At each end of a parcel vehicle a horizontal beam carries the bumper, and it takes the push when helpers shove the stalled, laden vehicle up a 10° ramp: 680 N at its middle. Measured from that middle, two 25.4 mm wide frame struts meet it from above at ±200 mm, and 3 mm end plates cap the beam with their outer faces at ±358. The bumper's M6 screws pass through from behind at ±100 and ±260, each in a steel sleeve 10 mm across and 25.4 long, and a sensor lead in a 9 mm rubber bush passes at 40 to one side; the vehicle lives outdoors, and 400 beams are made a year.

Between struts 400 mm apart, 680 N bends the beam with 68 N·m. A box tube of 25.4 x 25.4 x 1.2 mm in S235 has, with its rounded corners, a section modulus of 0.85 cm³, which gives 80 MPa at the middle. The worst place is the lead's hole at 40 mm, where 54 N·m meets a section cut down to 0.60 cm³: 91 MPa, against a yield of 235.

The tube is as deep as the sleeves are long, so the screws clamp on the sleeves and cannot crush its thin walls. Their holes are 10.2 mm, for an easy fit before welding. The lead's hole is a plain 9 mm. All five go straight through both walls, and are drilled in one jig.

Sawn length is 710 mm, which leaves room for the two end plates. The beam is powder coated with the frame.

The part in CadQuery (millimetres):

```python
"""Bumper beam."""

import cadquery as cq

LUG_T = 3.04
CORE_X = 358  # half width over the end plates
BUMPER_BOLTS_X = (-260, -100, 100, 260)
BUMPER_LEAD_X = 40
LEAD_BUSH_D = 9
TUBE = 25.4
TUBE_WALL = 1.2
TUBE_R = 2.4
CROSS_X = CORE_X - LUG_T
BEAM_SLEEVE_D = 10
WELD_PLAY = 0.2


def tube(w, h, wall, length):
    """Box tube along x, w across y and h high."""
    outside = cq.Workplane("XY").box(length, w, h).edges("|X").fillet(TUBE_R)
    inside = cq.Workplane("XY").box(length, w - 2 * wall, h - 2 * wall).edges("|X").fillet(TUBE_R - wall)
    return outside.cut(inside)


sleeve_holes = (
    cq.Workplane("XZ")
    .pushPoints([(x, 0) for x in BUMPER_BOLTS_X])
    .circle((BEAM_SLEEVE_D + WELD_PLAY) / 2)
    .extrude(TUBE, both=True)
)
lead_hole = cq.Workplane("XZ").center(BUMPER_LEAD_X, 0).circle(LEAD_BUSH_D / 2).extrude(TUBE, both=True)

result = tube(TUBE, TUBE, TUBE_WALL, 2 * CROSS_X).cut(sleeve_holes).cut(lead_hole)
```
